- A welding robot carries its wire spool on a fixed spindle. This part closes the spindle's end, holds the brake spring in and carries the spool's clear hood.
- Datum: the spindle's end face and axis. The spindle is 50 mm across, with an M10 thread in its centre and a 6 mm pin 18 mm off the axis that stands out 4 mm.
- Brake spring: 63 mm outside, 50.5 mm inside, pushing outward with 48 to 60 N.
- Hood: plastic, 1.85 mm thick and about 0.4 kg, with a 20 mm centre hole. Its window must always face the wire.
- Operators change spools with one hex key.
- Dust and spatter; 300 needed a year.

The spring's 60 N is small, so a flat disc is enough: 5 mm S235, laser-cut and zinc plated. At 80 mm across it covers the 63 mm spring with 8.5 mm to spare all round and gives the thin hood a flat seat.

One M10 screw through an 11 mm hole holds it. The screw's 16 mm head passes the hood's 20 mm opening, so keeper and hood come off as one piece at a spool change.

The hood is held by three M4 screws at 18 mm radius. They engage about six turns of thread in the 5 mm plate. They stand at 90°, 200° and 340°, an uneven pattern that the hood fits only one way. A 6.3 mm hole drops over the spindle's pin and clocks the disc. Together they bring the window back to the wire each time.

The part in OpenSCAD (millimetres):

```openscad
// Spool keeper.

$fn = 192;

eps = 0.5;

KEEPER = [80, 5];  // diameter, thickness
KEEPER_SCREW = 11;  // clears M10
HOOD_SCREWS = 4;  // M4, tapped right through
HOOD_SCREWS_AT = [for (a = [90, 200, 340]) polar(18, a)];  // uneven, so that the hood fits one way only
KEEPER_PIN = 6;  // turns the hood's window to the wire
KEEPER_PIN_AT = [0, -18];

function polar(r, angle) = [r * cos(angle), r * sin(angle)];

module bore(d, at = [[0, 0]]) {
    for (p = at)
        translate([p.x, p.y, -eps])
            cylinder(d = d, h = KEEPER[1] + 2 * eps);
}

difference() {
    cylinder(d = KEEPER[0], h = KEEPER[1]);
    bore(KEEPER_SCREW);
    bore(KEEPER_PIN + 0.3, [KEEPER_PIN_AT]);
    bore(HOOD_SCREWS, HOOD_SCREWS_AT);
}
```
